- Turns and reads an oven's thermostat, and limits how hot it can be set.
- Datum: the spindle's axis and the panel's front face. The spindle is 6 mm across with a flat, which faces right at 30 °C, and ends 21.8 mm in front of the panel.
- Drive: a knurled brass hub, 14 mm across and 13 long, with an M4 set screw through its side at mid-length. The hub must never turn or come loose in the knob.
- Range: 30 to 255 °C over 253° of turn, clockwise for hotter, to be read against a panel mark that begins 28 mm straight above the axis.
- Stop: a cap screw head, 5.5 across and 3 high, on the panel 20 mm straight below the axis.
- Also under the knob: two screw heads, 8 across and 3.1 high, 14 mm to the left and right of the axis. They must be hidden and never touched.
- Turning takes 0.05 N m, with dry or gloved fingers.
- 600 a year.

Grip, scale, screw cover and end stop go into one ABS moulding, formed over the brass hub.

- **Skirt:** 52 mm across and 5.5 high. It covers both screws and the stop, and ends 2 mm short of the panel's mark. The room under it is only 3 deep, so the knob must stand 0.8 off the panel, on a shim while the set screw is tightened; that leaves 0.7 over the screw heads. Its top carries sunk lines, long ones every 25 °C and short ones every 12.5. With lines alone nobody could tell 80 °C from 105, so each long one has a figure 2.5 high at its inner end, from 30 to 255. The long lines are 4 mm and the short ones 2.5, which leaves 3.5 between the long ones and the grip's rounded foot; long lines of 6.5 would leave only 1. The figures are printed in white on the black ABS after moulding, with a hollow pad that passes over the grip.
- **Grip:** about 32 mm across with twelve flutes; the knob is 25 high in all.
- **Stop rib:** 1.3 mm thick under the skirt, joined to both its roof and its rim. Its inner end stays 18.65 mm from the axis, so it passes outside the screw heads, which reach 18, and still meets the cap screw at 20.
- **Walls:** about 2.5 mm. The boss round the hub is only 1.3, so the face above doesn't sink.
- **Draft:** 1.5° outside, 0.5° on the boss.

A 4.5 mm hole in the grip's side lets the set screw in.

The part in build123d (millimetres):

```python
"""Dial knob, as it stands at 30 degrees C. z = 0 is the skirt's lower edge, 0.8 in front of the panel; z points at the user, y up and x to the user's right."""

import math
from build123d import *

CLEAR = {4: 4.5, 5: 5.5, 6: 6.6}
STAT_TURN = 270
STAT_LOW, STAT_HIGH, DIAL_TOP = 30, 270, 255  # degrees C: the thermostat's range, and where the knob's rib meets its stop
DIAL_TURN = STAT_TURN * (DIAL_TOP - STAT_LOW) / (STAT_HIGH - STAT_LOW)
DIAL_STOP_R, DIAL_STOP_HEAD, DIAL_RIB_R = 20, (5.5, 3), 19.3  # a cap screw under the knob's skirt; the rib passes outside the thermostat's screws
KNOB_D = 32
KNOB_SKIRT_D = 52
KNOB_SKIRT_H = 5.5
KNOB_H = 25
KNOB_WALL = 2.5
DRAFT, RIB_DRAFT = 1.5, 0.5
HUB_D, HUB_L, HUB_CHAMFER, HUB_R = 14, 13, 0.5, 1  # a brass hub, moulded in, carries the set screw
HUB_Z, KNOB_RIB, KNOB_FILLET = KNOB_H - KNOB_WALL - HUB_L, 1.3, 0.7
FLUTES, FLUTE_R, FLUTE_DEEP = 12, 3.5, 1
TICKS, TICK_W, TICK_DEEP = ((19, 2.5), (10, 4)), 0.8, 0.3  # the short and the long ones: count and length; figures stand inside the long ones
KNOB_SCREW_Z = HUB_Z + HUB_L / 2
X = Vector(1, 0, 0)
Z = Vector(0, 0, 1)
UP = (Align.CENTER, Align.CENTER, Align.MIN)


def at(point, axis, across=None):
    """A place whose z runs along axis. On an upright face its y points up, unless across gives its x."""
    return Plane(point, x_dir=across or (X if abs(axis.Z) > 0.9 else Z.cross(axis)), z_dir=axis).location


def drafted(d, h, angle=DRAFT):
    """A round body on z = 0 that narrows upward by the mould's draft."""
    with BuildPart() as body:
        Cone(d / 2, d / 2 - h * math.tan(math.radians(angle)), h, align=UP)
    return body.part


def level_edges(body, z):
    return body.edges().filter_by(Plane.XY).filter_by_position(Axis.Z, z - 0.01, z + 0.01)


def hub_boss():
    """Hangs from a knob's roof and holds the hub. Its wall is thin, so that the roof doesn't sink."""
    with BuildPart() as boss:
        with Locations(at((0, 0, HUB_Z + HUB_L), -Z)):
            add(drafted(HUB_D + 2 * KNOB_RIB, HUB_L - HUB_CHAMFER, RIB_DRAFT))
    return boss.part


def hub_room():
    """What the hub takes of a knob, and the way in for its set screw."""
    with BuildPart() as room:
        with Locations((0, 0, HUB_Z)):
            Cylinder(HUB_D / 2, HUB_L, align=UP)
        fillet(room.edges().sort_by(Axis.Z)[-1], HUB_R)
        with Locations(at((0, 0, KNOB_SCREW_Z), X)):
            Cylinder(CLEAR[4] / 2, KNOB_D, align=UP)
    return room.part


rib_angle = DIAL_TURN - 90 + math.degrees(math.asin((DIAL_STOP_HEAD[0] + KNOB_RIB) / 2 / DIAL_STOP_R))
with BuildPart() as knob:
    with BuildSketch() as grip:
        Circle((KNOB_D + FLUTE_DEEP) / 2)
        with PolarLocations((KNOB_D - FLUTE_DEEP) / 2 + FLUTE_R, FLUTES):
            Circle(FLUTE_R, mode=Mode.SUBTRACT)
        fillet(grip.vertices(), 2.5)
    extrude(amount=KNOB_H)
    draft(knob.faces().filter_by(GeomType.CYLINDER), Plane.XY, DRAFT)
    fillet(knob.edges().group_by(Axis.Z)[-1], 1.5)
    add(drafted(KNOB_SKIRT_D, KNOB_SKIRT_H))
    fillet(level_edges(knob, KNOB_SKIRT_H).sort_by(SortBy.LENGTH)[:-1], 1.2)
    for d, h in ((KNOB_SKIRT_D, KNOB_SKIRT_H), (KNOB_D, KNOB_H)):  # the skirt covers the thermostat's screws
        add(drafted(d - 2 * KNOB_WALL, h - KNOB_WALL), mode=Mode.SUBTRACT)
    add(hub_boss())
    fillet([edge for h in (KNOB_SKIRT_H, KNOB_H) for edge in level_edges(knob, h - KNOB_WALL)], KNOB_FILLET)
    with BuildSketch(), PolarLocations(DIAL_RIB_R + KNOB_WALL, 1, rib_angle):  # the rib that meets the dial's stop
        SlotCenterToCenter(2 * KNOB_WALL, KNOB_RIB)
    extrude(amount=KNOB_SKIRT_H - KNOB_WALL)
    add(hub_room(), mode=Mode.SUBTRACT)
    # The scale's figures are printed, 18 to 20.5 from the axis with their feet toward it: 30 at the top, then anticlockwise in steps of 25 to 255.
    with BuildSketch(Plane.XY.offset(KNOB_SKIRT_H)):  # the scale's lines
        for count, length in TICKS:
            with PolarLocations(KNOB_SKIRT_D / 2 - 1, count, 90, DIAL_TURN, endpoint=True):
                Rectangle(length, TICK_W, align=(Align.MAX, Align.CENTER))
    extrude(amount=-TICK_DEEP, mode=Mode.SUBTRACT)

result = knob.part
```
